A drone's frame is a flat six-sided box: floor plate below, battery deck above, and a block for an arm at each corner. Your piece is the side wall between two blocks. It ties the two plates together in shear, so that the box doesn't rack when one rotor pulls its block up with 90 N.

Datum: frame centre on the floor plate's top, x outward through the middle of the wall.
- The deck's underside is at z = 50.
- The plates' edge is at x = 131; stay within it.
- M5 screws pass plate and block at (123.6, ±45.9), top and bottom. Each block can be set back up to 1 mm from the plates to make room for you.
- Leads up to 2.5 mm thick cross the wall near z = 31, at y = 0 and ±27.

It sits inside a closed hull. We need 1,800 a year.

Shear between two plates wants a thin wall with a lip at each, so this is a channel of 0.8 mm sheet, laser-cut and folded twice. I choose 5052-H32 because it takes the 1 mm inside bend without cracking.

The wall is 50 mm high and 85 mm long. Its lips turn inward by 6 mm and end in round 11 mm tabs that reach over the blocks. The M5 screws that already join plate and block clamp these tabs, so the web needs no fasteners of its own.

Three 22 mm ports, 27 mm apart, let the leads through and save mass. They leave 5 mm between them and 14 mm above and below, so the wall still joins both lips.

The model, in build123d:

```python
"""Frame web."""

import math
from build123d import *

M5_CLEAR = 5.3
BLOCK_R = 130
FRAME_SCREW_Y = 22
FRAME_H = 50
WEB_R, WEB_T, WEB_L, WEB_LIP, WEB_BEND_R, WEB_TAB_D = 131, 0.8, 85, 6, 1, 11
WEB_PORT_D, WEB_PITCH = 22, 27


def polar(radius, angle, z=0, across=0):
    c, s = math.cos(math.radians(angle)), math.sin(math.radians(angle))
    return (radius * c - across * s, radius * s + across * c, z)


def web_lip():
    """A lip of the web from the end of its bend inward, with a tab over the lug of each block."""
    edge, (x, y, _) = WEB_R - WEB_T - WEB_BEND_R, polar(BLOCK_R, 30, across=-FRAME_SCREW_Y)
    half = [(edge, WEB_L / 2), (x, y), (x - WEB_TAB_D / 2, y), (x - WEB_TAB_D / 2, y - WEB_TAB_D / 2), (WEB_R - WEB_LIP, y - 1.5 * WEB_TAB_D)]
    with BuildSketch() as lip:
        Polygon(*half, *[(u, -v) for u, v in half[::-1]], align=None)
        with Locations((x, y), (x, -y)):
            Circle(WEB_TAB_D / 2)
            Circle(M5_CLEAR / 2, mode=Mode.SUBTRACT)
    return lip.sketch


lip, bend, corner = web_lip(), WEB_BEND_R + WEB_T, (Align.MAX, Align.MIN)
with BuildPart() as web:
    with BuildSketch(Plane.XZ):
        with Locations((WEB_R, 0)):
            RectangleRounded(WEB_LIP, FRAME_H, bend, align=corner)
        with Locations((WEB_R - WEB_T, WEB_T)):
            RectangleRounded(WEB_LIP, FRAME_H - 2 * WEB_T, WEB_BEND_R, align=corner, mode=Mode.SUBTRACT)
        with Locations((WEB_R - bend, 0)):
            Rectangle(WEB_LIP, FRAME_H, align=corner, mode=Mode.SUBTRACT)
    extrude(amount=WEB_L / 2, both=True)
    with BuildSketch(Plane.XY, Plane.XY.offset(FRAME_H - WEB_T)):
        add(lip)
    extrude(amount=WEB_T)
    with Locations(Location((WEB_R, 0, FRAME_H / 2), (0, 90, 0))), GridLocations(1, WEB_PITCH, 1, 3):
        Hole(WEB_PORT_D / 2, 2 * WEB_T)

result = web.part
```
